Students trace seams with a dummy welding tool on a robot. They must see at a glance where a real torch would be hot, so the tool's cross bar needs a bright red collar. It will be knocked against benches and handled daily, and it must neither chip nor come loose.

The bar offers a seat, 26.08 mm in diameter and 56 mm long. The seat starts at a shoulder of 29.95 mm diameter. Beyond it the bar drops to 24 mm, so the collar can be put on from that end; another feature starts 1 mm past the seat. Keep the collar within 50 mm diameter. It carries no load except knocks and hands. Indoor use, 1,000 a year.

Paint would chip at the first knock, so the colour has to go right through. Red acetal rod does that; it is tough, and it turns cleanly without a mould.

The collar fills the 56 mm seat from the shoulder to its end and is 42 mm across. Its wall of 8 mm takes knocks without splitting.

The 26 mm bore is 0.08 mm smaller than the seat, so the collar is pressed on and needs no screw. The stretch is 0.08 / 26 = 0.3 percent, far below what acetal tolerates. Plastic relaxes with time, so the lasting grip is to be tested. The shoulder stops it sliding inward.

The end at the shoulder is rounded by 2 mm and the free end by 5 mm, since that one meets hands and benches.

The model, in CadQuery:

```python
"""Nozzle: the red collar. Z runs along the bar; the end at the shoulder is at z = 56, the free end at z = 112."""

import cadquery as cq

LEAD_IN = 0.5
NOZZLE_D = 42
NOZZLE_FROM = 56
NOZZLE_LENGTH = 56

result = (
    cq.Workplane("XY", origin=(0, 0, NOZZLE_FROM))
    .circle(NOZZLE_D / 2)
    .extrude(NOZZLE_LENGTH)
    .faces("<Z").edges().fillet(2)
    .faces(">Z").edges().fillet(5)
    .faces(">Z").workplane(origin=(0, 0, 0)).hole(26)
    .faces("<Z or >Z").edges(cq.selectors.RadiusNthSelector(0)).chamfer(LEAD_IN)
)
```
